In the feeder, M3 screws hang by their heads between two vibrating track plates and slide forward to a gate. Something must keep them from riding up on each other over the last stretch. It travels with the track.

Datum: the track's front end, top and middle. The heads are 5.6 mm across and 2.4 mm high.

- The plates' outer faces are 3.6 mm from the middle. Two M3 screws cross them at 31.5 and 69.5 mm, 15.5 mm below the top, and can clamp this part to the right-hand face.
- A shoulder of the track's carrier lies 20 mm below the top.
- From 81.5 to 89.5 mm the track passes a fixed wall through a window that reaches 6 mm to each side and 7 mm above the top.
- A turning brush sweeps from 90.5 mm onward.

Head heights vary between batches, so the gap must be adjustable. 200 a year.

The part needs a roof over the heads and a leg to clamp, so it is an angle: 1 mm stainless 304, laser-cut, bent once and tumbled. Bare stainless has no coat for the heads to rub off.

It runs from 1 to 89.5 mm. So it covers the track up to the gate and starts 1 mm before the brush, which has just swept off whatever doesn't hang.

The roof's underside stands 3 mm above the track. A 2.4 mm head passes with 0.6 mm to spare, and a second head can't climb over it. The roof reaches past the middle to 4 mm on the far side and keeps at least 1.4 mm from the window's sides.

The leg lies against the right-hand plate under the track's own screws. Upright slots, 3.4 mm wide with 1.2 mm between centres, let it move 0.8 mm up or down, as they are 4.6 mm long and the screws 3 mm thick. At its lowest it touches the carrier's shoulder, but there the roof is only 2.2 mm above the track, too low for a 2.4 mm head. Wherever such a head passes, the leg clears the shoulder by at least 0.2 mm.

The part in OpenSCAD (millimetres):

```openscad
// Hold down strip. The track's front end, top and middle lie at x = 0, y = 84.5, z = 140; y runs back along the track.

$fn = 96;
eps = 0.01;

CLEARANCE = 3.4;  // M3

PLATE_T = 8;
HOPPER_WALL_Y = 166;
TRACK_Y = [84.5, 281];
TRACK_Z = [120, 140];
TRACK_GAP = 3.2;
TRACK_T = 2;  // tooled for M3 x 8 screws
TRACK_OUT = TRACK_GAP / 2 + TRACK_T + 1;
TRACK_SCREW_Z = 124.5;
TRACK_SCREW_YS = [116, 154];

top = TRACK_Z[1] + 4;
left = -4;
t = 1;
inside = t;  // the bend's inside radius
span = [TRACK_Y[0] + 1, HOPPER_WALL_Y + PLATE_T];

function arc(centre, r, from, to, steps = $fn / 4) =
    [for (i = [0:steps])
        let (a = from + (to - from) * i / steps)
        centre + r * [cos(a), sin(a)]];

// The bent strip's section in (x, z).
module profile() {
    bend = [TRACK_OUT - t - inside, top - t - inside];
    polygon(concat(
        [[TRACK_OUT, TRACK_Z[0] + 0.8]],
        arc(bend, inside + t, 0, 90),
        [[left, top], [left, top - t]],
        arc(bend, inside, 90, 0),
        [[TRACK_OUT - t, TRACK_Z[0] + 0.8]]
    ));
}

// An upright round-ended slot through the strip; length is between the centres.
module slot(length, width) {
    hull()
        for (z = [-length / 2, length / 2])
            translate([-t - eps, 0, z])
                rotate([0, 90, 0])
                    cylinder(d = width, h = t + 2 * eps);
}

difference() {
    translate([0, span[1], 0])
        rotate([90, 0, 0])
            linear_extrude(height = span[1] - span[0])
                profile();

    for (y = TRACK_SCREW_YS)
        translate([TRACK_OUT, y, TRACK_SCREW_Z])
            slot(1.2, CLEARANCE);  // it is set to the height of the heads
}
```
